Top half of the guard round a hand-flown mini drone. Heights are from the ground, radii from the centre line.

- Sits on the lower frame's rim: radius 55 mm, seam at 27.7 mm.
- Eight 1.4 x 4 mm thread-forming screws come from below at (52.2, ±6.2) mm off each of four axes; their heads bear 0.8 mm under the seam.
- On the diagonals the rim has windows 4.8 mm wide with their top edge at 24.8 mm. Behind each is a pocket 10.2 mm wide, open above, from radius 52.5 mm to the band. The cage must hold here before any screw is in, and stay on when the rim is gripped.
- On the axes, 5.6 mm sensor sleeves centred at 23.7 mm lie in open-topped notches and must be held down.
- A centre post, 6 mm across with a 5.4 mm tip, passes out; its shoulder at 49.6 mm must be retained.
- Propellers: 37 mm discs at 25.6 mm, centred at (±22, ±22). Air must pass, a 12 mm finger must not.
- Falls of 1.5 m at 33 g. 200,000 a year.

The cage must breathe, stop a finger and survive falls, so it is a thin PA6 moulding: a 0.8 mm skin cut into a honeycomb of 0.9 mm ribs. No opening takes an 11 mm ball. All openings run along the mould's pull, so the two halves shut on each other through them.

A raised turret carries a disc with a 5.6 mm hole. The post's tip passes it and the shoulder doesn't.

On each diagonal a tab hangs into the rim, and its barb hooks about 0.4 mm under the window's edge. A recess in the band above lets the mould reach the barb without a slide. Two pegs beside each tab end in the pocket, about 0.12 mm off its back wall, so a squeezed rim moves as one.

Tongues close the sensor notches, with two ribs behind each that hold the sleeve down. Eight bosses with 1.1 mm pilots take 3.2 mm of screw each.

CAD program (build123d, mm):

```python
"""Upper cage."""

import math
from functools import cache
from build123d import *
from build123d.topology import SkipClean

WALL = 0.8
THIN = 0.6  # the pegs beside a latch, before play and draft are added
DRAFT = 0.7  # degrees
PLAY = 0.1  # a side, in seats and slots
LEAD_IN = 0.3
RIM_R = 55
RIM_ROUND = 4.5
RIM_LEAN = 1.5  # degrees, both ways from the seam
SEAM_Z, BAND_TOP_Z = 27.7, 34.5
DOME_R, DOME_APEX_Z = 125, 45.1
TURRET_FOOT_R, TURRET_TOP_R, TURRET_Z, TURRET_ROUND = 18.5, 14.4, 50.6, 1
DISH_Z, DISH_FLAT_R, DISH_RISE, DISH_ROUND = 17.1, 40, 13, 10
SLOT_Z = 24.8
RIB, MESH_ROUND, WEDGE = 0.9, 0.4, 22.5
RIB_BEVEL = 0.2
NODES = [(7, 12.3), (14.2, 12.3), (19.2, 12.3), (25.4, 8.7), (30.8, 12.3), (36.6, 9.3), (41.9, 12.3), (47.4, 9.4), (52.3, 13)]
DOME_MESH = [(0, 1), (1, 3), (3, 5), (5, 7), (7, 8)], [(0, 2), (2, 4), (4, 6), (6, 8)]  # on the spokes, between them
LATCH_W, LATCH_R, LATCH_TIP_Z = 4.4, 53.9, 22.6
BARB, BARB_LAND, CATCH_Z = 0.65, 0.4, SLOT_Z - 2 * PLAY
POCKET_R = 51.9
POCKET_W = 11.4
PEG_Y, PEG_R, PEG_TIP_Z = 4.3, (52.65, 53.85), 25.7  # two ribs of the cage end in the pocket
DIAGONALS, SQUARES = (45, 135, 225, 315), (0, 90, 180, 270)
SENSOR_Z = 23.7
SLEEVE_D = 5.6
NOTCH_FLARE = 0.6
TONGUE_Z, PRESSER_Y, PRESSER_R = 25.4, 1.7, 51
PILOT_D = 1.1
PILOT_DEPTH = 3.8
BOSS_D = 2.8
RIM_SCREW = (52.2, 6.2)
POST_D = 6.2
POST_TIP_D = 5.4
UP = (Align.CENTER, Align.CENTER, Align.MIN)
DOWN = (Align.CENTER, Align.CENTER, Align.MAX)
OUT = (Align.MIN, Align.CENTER)
FAR = 60  # past everything


def slope(degrees):
    return math.tan(math.radians(degrees))


def polar(radius, degrees):
    return radius * math.cos(math.radians(degrees)), radius * math.sin(math.radians(degrees))


def patterned(part, angles):
    return [part.rotate(Axis.Z, a, transform=True) for a in angles]


def drafted(plan, start, end):
    """The plan, true at height start, raised or sunk to end; its sides lean in on the way."""
    with BuildPart() as prism:
        extrude(plan.sketch, amount=abs(end - start), taper=DRAFT)
        if end < start:
            mirror(about=Plane.XY, mode=Mode.REPLACE)
    return prism.part.translate((0, 0, start))


def on_dome(radius):
    return radius, DOME_APEX_Z - DOME_R + math.sqrt(DOME_R**2 - radius**2)


def on_dish(radius):
    return radius, DISH_Z + max(radius - DISH_FLAT_R, 0) * slope(DISH_RISE)


def near(vertices, point):
    return vertices.sort_by_distance((*point, 0))[0]


@cache
def dome_body(inset=0):
    """The cage's skin as a solid, from the seam up, moved in by inset."""
    lean, edge, low = slope(RIM_LEAN), on_dome(RIM_R + 1), SEAM_Z - 5
    with BuildPart() as body:
        with BuildSketch(Plane.XZ) as section:
            with BuildLine():
                Polyline(edge, (edge[0], low), (-5, low), (-5, TURRET_Z), (TURRET_TOP_R, TURRET_Z), on_dome(TURRET_FOOT_R))
                ThreePointArc(on_dome(TURRET_FOOT_R), on_dome(RIM_R / 2), edge)
            make_face()
            Polygon((-FAR, 0), (RIM_R + lean * SEAM_Z, 0), (RIM_R - lean * (FAR - SEAM_Z), FAR), (-FAR, FAR), align=None, mode=Mode.INTERSECT)
            fillet(near(section.vertices(), edge), RIM_ROUND)
            fillet([near(section.vertices(), corner) for corner in ((TURRET_TOP_R, TURRET_Z), on_dome(TURRET_FOOT_R))], TURRET_ROUND)
            if inset:
                offset(amount=-inset, kind=Kind.INTERSECTION)
            with Locations((0, SEAM_Z)):
                Rectangle(FAR, FAR, align=Align.MIN, mode=Mode.INTERSECT)
        revolve(axis=Axis.Z)
    return body.part.rotate(Axis.Z, 180 - WEDGE / 2)


@cache
def dish_body(inset=0):
    """The lower frame's skin as a solid, from the seam down, moved in by inset."""
    lean, edge, high = slope(RIM_LEAN), on_dish(RIM_R + 1), SEAM_Z + 5
    with BuildPart() as body:
        with BuildSketch(Plane.XZ) as section:
            Polygon(edge, (edge[0], high), (-5, high), (-5, DISH_Z), on_dish(DISH_FLAT_R), align=None)
            fillet(near(section.vertices(), on_dish(DISH_FLAT_R)), DISH_ROUND)
            Polygon((-FAR, 0), (RIM_R - lean * SEAM_Z, 0), (RIM_R + lean * (FAR - SEAM_Z), FAR), (-FAR, FAR), align=None, mode=Mode.INTERSECT)
            fillet(near(section.vertices(), edge), RIM_ROUND)
            if inset:
                offset(amount=-inset, kind=Kind.INTERSECTION)
            Rectangle(FAR, SEAM_Z, align=Align.MIN, mode=Mode.INTERSECT)
        revolve(axis=Axis.Z)
    return body.part.rotate(Axis.Z, 180 - WEDGE / 2)


def mesh_opening(first, last, middle):
    """One opening of the honeycomb, between two zigzag ribs and two arcs, symmetric about the angle middle."""
    nodes = [n for k, n in enumerate(NODES[first:last + 1], first) if k != 1 or k in (first, last)]
    rib = [Vector(*polar(r, -abs(a - middle))) for r, a in nodes]
    sides = [Axis(a + (b - a).normalized().rotate(Axis.Z, 90) * RIB / 2, b - a) for a, b in zip(rib, rib[1:])]
    edge = [sides[0].position - sides[0].direction, *[a.intersect(b) for a, b in zip(sides, sides[1:])], sides[-1].position + sides[-1].direction * (rib[-1] - rib[-2]).length]
    with BuildSketch() as opening:
        Polygon(*[(p.X, p.Y) for p in edge], (FAR + 10, 0), *[(p.X, -p.Y) for p in edge[::-1]], align=None)
        Circle(nodes[-1][0] - RIB / 2, mode=Mode.INTERSECT)
        Circle(nodes[0][0] + RIB / 2, mode=Mode.SUBTRACT)
        fillet(opening.vertices().filter_by(lambda v: abs(v.Y) > RIB / 2), MESH_ROUND)
    return opening.face().rotate(Axis.Z, middle)


def honeycomb(mesh):
    """What is left of one eighth of a disc, centred on +x, when the openings are cut."""
    with BuildSketch() as ribs:
        Polygon((0, 0), polar(FAR, -WEDGE), polar(FAR, WEDGE), align=None)
        add([mesh_opening(first, last, 0) for first, last in mesh[0]], mode=Mode.SUBTRACT)
        add([mesh_opening(first, last, WEDGE).rotate(Axis.Z, turn) for first, last in mesh[1] for turn in (0, -2 * WEDGE)], mode=Mode.SUBTRACT)
    return ribs.sketch


def notch_half(z, play=PLAY):
    """Half the width of a sensor's notch at height z."""
    return SLEEVE_D / 2 + play + (z - SENSOR_Z) * slope(DRAFT)


BAND_DRAFT = (BAND_TOP_Z - SEAM_Z) * slope(DRAFT)
RIM_SCREWS = [Rot(0, 0, a) * Pos(RIM_SCREW[0], side * RIM_SCREW[1]) for a in SQUARES for side in (1, -1)]


def pilot_hole():
    """A screw's pilot with its lead-in, from z = 0 upward."""
    with BuildPart() as pilot:
        Cylinder(PILOT_D / 2, PILOT_DEPTH, align=UP)
        Cone(PILOT_D / 2 + 0.2, PILOT_D / 2, LEAD_IN, align=UP)
    return pilot.part


def latch_recess():
    """The recess in the upper band at +x; it runs on down the tab and ends on the barb."""
    with BuildSketch() as plan:
        with Locations((LATCH_R - BAND_DRAFT, 0)):
            Rectangle(RIM_ROUND, LATCH_W + 2 * BAND_DRAFT, align=OUT)
    return drafted(plan, BAND_TOP_Z, CATCH_Z)


def latch_hook():
    """The tab that hangs inside the lower band at +x; its barb catches under the window's lintel."""
    back = LATCH_R - WALL
    with BuildSketch() as plan:
        Rectangle(2 * FAR, LATCH_W - 0.1)
    with BuildPart() as hook:
        with BuildSketch(Plane.XZ):
            Polygon((back, SEAM_Z), (back + 0.1, LATCH_TIP_Z), (LATCH_R - LEAD_IN, LATCH_TIP_Z), (LATCH_R + BARB, CATCH_Z - BARB_LAND), (LATCH_R + BARB, SEAM_Z), align=None)
        extrude(amount=LATCH_W / 2, both=True)
        add(drafted(plan, SEAM_Z, LATCH_TIP_Z), mode=Mode.INTERSECT)
    return hook.part


def latch_pegs():
    """Two ribs inside the upper band at +x, which run on down into the frame's pocket."""
    inner, outer = PEG_R
    with BuildSketch() as plan:
        with Locations(*[(POCKET_R, side * PEG_Y) for side in (1, -1)]):
            Rectangle(RIM_ROUND, THIN + 2 * BAND_DRAFT + PLAY, align=OUT)
    with BuildPart() as pegs:
        with BuildSketch(Plane.XZ) as side:
            Polygon((inner, PEG_TIP_Z), (outer - PLAY / 2, PEG_TIP_Z), (outer, SEAM_Z), (RIM_R, SEAM_Z), (RIM_R, BAND_TOP_Z), (inner - 2 * BAND_DRAFT, BAND_TOP_Z), align=None)
            chamfer(side.vertices().group_by(Axis.Y)[0], LEAD_IN)
        extrude(amount=POCKET_W, both=True)
        add(drafted(plan, BAND_TOP_Z, PEG_TIP_Z), mode=Mode.INTERSECT)
        add(dome_body(WALL / 2) + dish_body(WALL / 2), mode=Mode.INTERSECT)
    return pegs.part


@cache
def sensor_tongue():
    """Closes a sensor's notch along +x; two ribs behind it hold the sleeve down."""
    throat = SEAM_Z - NOTCH_FLARE
    side = [(notch_half(TONGUE_Z, 0), TONGUE_Z), (notch_half(throat, 0), throat), (notch_half(throat, 0) + NOTCH_FLARE, SEAM_Z)]
    with BuildPart() as tongue:
        with BuildSketch(Plane.YZ):
            Polygon(*side, *[(-y, z) for y, z in side[::-1]], align=None)
        extrude(amount=FAR, dir=(1, 0, 0))
        add(dish_body(), mode=Mode.INTERSECT)
        with Locations((0, 0, SEAM_Z)):
            Cone(RIM_R - WALL + PLAY, RIM_R - WALL + PLAY / 2, SEAM_Z - SENSOR_Z, rotation=(0, 0, 180), align=DOWN, mode=Mode.SUBTRACT)
    with BuildSketch() as plan:
        with Locations((PRESSER_R, -PRESSER_Y), (PRESSER_R, PRESSER_Y)):
            Rectangle(RIM_R - WALL / 2 - PRESSER_R, WALL, align=OUT)
    with BuildPart() as whole:
        add(drafted(plan, BAND_TOP_Z, TONGUE_Z))
        add(dome_body(WALL / 2) + dish_body(WALL / 2), mode=Mode.INTERSECT)
        add(tongue.part)
        with BuildSketch(Plane.YZ):
            with Locations((0, SENSOR_Z)):
                Circle(SLEEVE_D / 2 + PLAY)
        extrude(amount=FAR, mode=Mode.SUBTRACT)
    return whole.part


@cache
def dome_eighth():
    """One eighth of dome, turret and rim band, centred on +x; the ribs' outer edges are broken."""
    skin = dome_body().shell()

    def on_rib(edge):
        p = edge @ 0.5
        return abs(p.Y) < p.X * slope(WEDGE - 0.01) and p.X > POST_D / 2 + RIB and skin.distance_to(p) < 0.001

    with BuildPart() as eighth:
        add(dome_body())
        add(dome_body(WALL), mode=Mode.SUBTRACT)
        with BuildSketch():
            add(honeycomb(DOME_MESH))
            Circle(POST_TIP_D / 2 + 0.1, mode=Mode.SUBTRACT)
        extrude(amount=FAR, dir=(0, 0, 1), mode=Mode.INTERSECT)
        chamfer(eighth.faces().filter_by(lambda f: abs(f.normal_at().Z) < 1e-6).edges().filter_by(on_rib), RIB_BEVEL)
        with Locations((0, 0, TURRET_Z - WALL)):
            Cone(POST_TIP_D / 2 + LEAD_IN, POST_TIP_D / 2 + 0.1, LEAD_IN, rotation=(0, 0, 90), align=UP, mode=Mode.SUBTRACT)
    return eighth.part


with BuildSketch() as ties:
    with Locations(*RIM_SCREWS[:2]):
        Rectangle(RIM_ROUND, BOSS_D - 1, align=OUT)
with BuildSketch() as pad:
    with Locations((LATCH_R - WALL - BAND_DRAFT, 0)):
        Rectangle(RIM_ROUND, LATCH_W + 2 * WALL, align=OUT)
bosses = [p * Pos(0, 0, SEAM_Z) for p in RIM_SCREWS[:2]]
with BuildPart() as sensor_eighth:
    add(drafted(ties, BAND_TOP_Z, SEAM_Z))
    with Locations(*bosses):
        Cone(BOSS_D / 2, BOSS_D / 2 + BAND_DRAFT, BAND_TOP_Z - SEAM_Z, align=UP)
    add(dome_body(WALL / 2), mode=Mode.INTERSECT)
    with Locations(*bosses):
        add(pilot_hole(), mode=Mode.SUBTRACT)
    add([dome_eighth(), sensor_tongue()])
with BuildPart() as latch_eighth:
    add(drafted(pad, BAND_TOP_Z, SEAM_Z))
    add(dome_body(WALL / 2), mode=Mode.INTERSECT)
    add([dome_eighth(), latch_hook(), latch_pegs()])
    add(latch_recess(), mode=Mode.SUBTRACT)
with BuildPart() as cage, SkipClean():
    add(patterned(sensor_eighth.part, SQUARES) + patterned(latch_eighth.part, DIAGONALS), clean=False)

result = cage.part
```
